The inner end of a folding drone arm. Datum: the outer face of the frame's socket, x outward along the arm.

- Pivot: a vertical axis at x −17, 20 mm beside the arm, with two flanged bushes, 14 mm outside, with 1 mm flanges. The socket's gap is 40 mm.
- Socket: cradles a 40 mm barrel on one side. Its half-round tongue reaches x 28.
- Lock sleeve: a cone of 4° on each side, 50 mm across if carried on to x 0, closes from x 6 over that tongue and a matching one on this part. Its thread is M45 × 3, engaging between x 36 and 55.
- Arm: a carbon tube, 40 × 37 mm, begins at x 55. Its bore is countersunk there, 1 mm deep and 1 mm wide all round. It has 4.1 mm rivet holes at x 104, above and below.
- Two 5.5 mm leads and one of 3 mm pass through.
- Load: 265 N upward at x 718.
- Swings 115° when unlocked. 4,000 a year, either way up.

Eye, conical tongue, thread and plug lie round one hollow barrel. I investment-cast it in A356 and machine the surfaces that must fit. Cone, thread and plug are turned. The eye and the tongue bar a lathe tool from the barrel's cradled side, so that is milled, as are the eye's faces, and the eye is bored for its bushes.

The weakest bare section is the plug's shoulder at x 55, where the tube begins. The moment there is 265 × 663 mm = 176 N m. With 36.8 mm outside and a 28 mm bore, that makes 54 MPa. A 1 mm fillet eases the corner.

The plug goes 60 mm into the tube. It is turned to 36.8 mm, because a cast diameter would scatter more than the 0.1 mm bond line. Its bore widens to 32 mm at the end, so its stiffness fades out gradually. A cross hole takes rivets that back up the glue.

The eye is 22 mm across and 37.8 mm high. With both bush flanges it floats 0.2 mm in the gap. A web ties it to the barrel. The eye stands 5 mm into the mouth of the 28 mm bore. The 23 mm left there still passes the leads.

The model, in build123d:

```python
"""Arm root. Bonded and riveted into the carbon tube. Its eye hangs on the pivot, its tongue faces the socket's, its thread takes the lock sleeve."""

import math
from build123d import *

TUBE_D = 40
PIVOT_S = -17
PIVOT_N = -20
EYE_GAP = 40
EYE_D = 22
PIVOT_BUSH = (14, 12, 20, 1)
EYE_FLOAT = 0.2
MILL_STOCK = 0.5
EYE_HALF = (EYE_GAP - EYE_FLOAT) / 2 - PIVOT_BUSH[3]
TONGUE_D = 50
TONGUE_LENGTH = 28
CONE = 4
BARREL_END = 30
LOCK_D = 45
LOCK_FROM = 36
LOCK_TO = 55
ROOT_BORE, PLUG_BORE, PLUG_D, PLUG_LENGTH, PLUG_FILLET, CAST_STOCK = 28, 32, 36.8, 60, 1, 0.8  # the plug is turned, for an even bond line in the tube
PLUG_LEAD, PLUG_CHAMFER = 1, 0.6  # the lead-in at its end, along and across
RIVET_HOLE = 4.1
ROOT_RIVET = 104
SLEEVE_GAP = 6


def tan(a):
    return math.tan(math.radians(a))


def rod(a, b, d, d_end=None):
    """A round bar from a to b, tapered if it has a second diameter."""
    a, b = Vector(a), Vector(b)
    at, length = Plane(a, z_dir=b - a), (b - a).length
    return Solid.make_cylinder(d / 2, length, at) if d_end is None else Solid.make_cone(d / 2, d_end / 2, length, at)


def post(x, y, root, tip, d, draft=1):
    """An upright boss or core pin, d across at its tip."""
    return rod((x, y, root), (x, y, tip), d + 2 * abs(tip - root) * tan(draft), d) if draft else rod((x, y, root), (x, y, tip), d)


def grown(outline, by):
    """An outline with every side moved outward."""
    turn = math.copysign(1, sum(a[0] * b[1] - b[0] * a[1] for a, b in zip(outline, outline[1:] + outline[:1])))
    out = []
    for a, p, b in zip(outline[-1:] + outline[:-1], outline, outline[1:] + outline[:1]):
        m, n = (Vector(v[1] - u[1], u[0] - v[0]).normalized() * turn for u, v in ((a, p), (p, b)))
        move = (m + n) * (by / (1 + m.dot(n)))
        out.append((p[0] + move.X, p[1] + move.Y))
    return out


def prism(outline, start, end, draft=0, at=Plane.XY):
    """An outline carried from start to end; it narrows on the way by the draft angle."""
    rings = [[at.from_local_coords((u, v, w)) for u, v in ring] for ring, w in ((outline, start), (grown(outline, -abs(end - start) * tan(draft)), end))]
    walls = [[rings[0][i - 1], rings[0][i], rings[1][i], rings[1][i - 1]] for i in range(len(outline))]
    return Solid(Shell([Face(Wire.make_polygon(corners)) for corners in rings + walls])).fix()


def cone_d(s):
    """Across the socket's tongue and the root's, which the lock sleeve wedges together."""
    return TONGUE_D - 2 * s * tan(CONE)


cast = False

stock, half = CAST_STOCK * cast, EYE_HALF + MILL_STOCK * cast
r, thread, plug, end = TUBE_D / 2, LOCK_D / 2 + stock, PLUG_D / 2 + stock, LOCK_TO + PLUG_LENGTH
crest = [(LOCK_FROM - 2.5, r), (LOCK_FROM + stock, thread), (LOCK_TO - 2.5 - stock, thread), (LOCK_TO, r)]
with BuildPart() as root:
    with BuildSketch() as section:
        Polygon((PIVOT_S, ROOT_BORE / 2), (PIVOT_S, r), *crest, (LOCK_TO + stock, plug), (end - PLUG_LEAD, plug), (end, plug - PLUG_CHAMFER), (end, PLUG_BORE / 2), (LOCK_TO + 10, ROOT_BORE / 2), align=None)
        fillet(section.vertices().sort_by_distance((LOCK_TO + stock, plug))[0], PLUG_FILLET)
    revolve(axis=Axis.X)
    add(post(PIVOT_S, PIVOT_N, -half, half, EYE_D, 0))
    web = prism([(PIVOT_S, PIVOT_N - 10), (0, PIVOT_N), (0, -14), (PIVOT_S, -14)], -12, 12)
    tongue = rod((SLEEVE_GAP, 0, 0), (TONGUE_LENGTH, 0, 0), cone_d(SLEEVE_GAP) + 2 * stock, cone_d(TONGUE_LENGTH) + 2 * stock).split(Plane.XZ.offset(8))
    pad = [rod((PIVOT_S, 0, 0), (BARREL_END, 0, 0), TUBE_D + 2 * MILL_STOCK).split(Plane.ZX)] if cast else []
    add([piece - rod((PIVOT_S, 0, 0), (end, 0, 0), ROOT_BORE + 3) for piece in (web, tongue, *pad)])
    if not cast:
        for spot, d in (((PIVOT_S, PIVOT_N), PIVOT_BUSH[0]), ((ROOT_RIVET, 0), RIVET_HOLE)):
            with Locations(spot):
                Hole(d / 2)

result = root.part
```
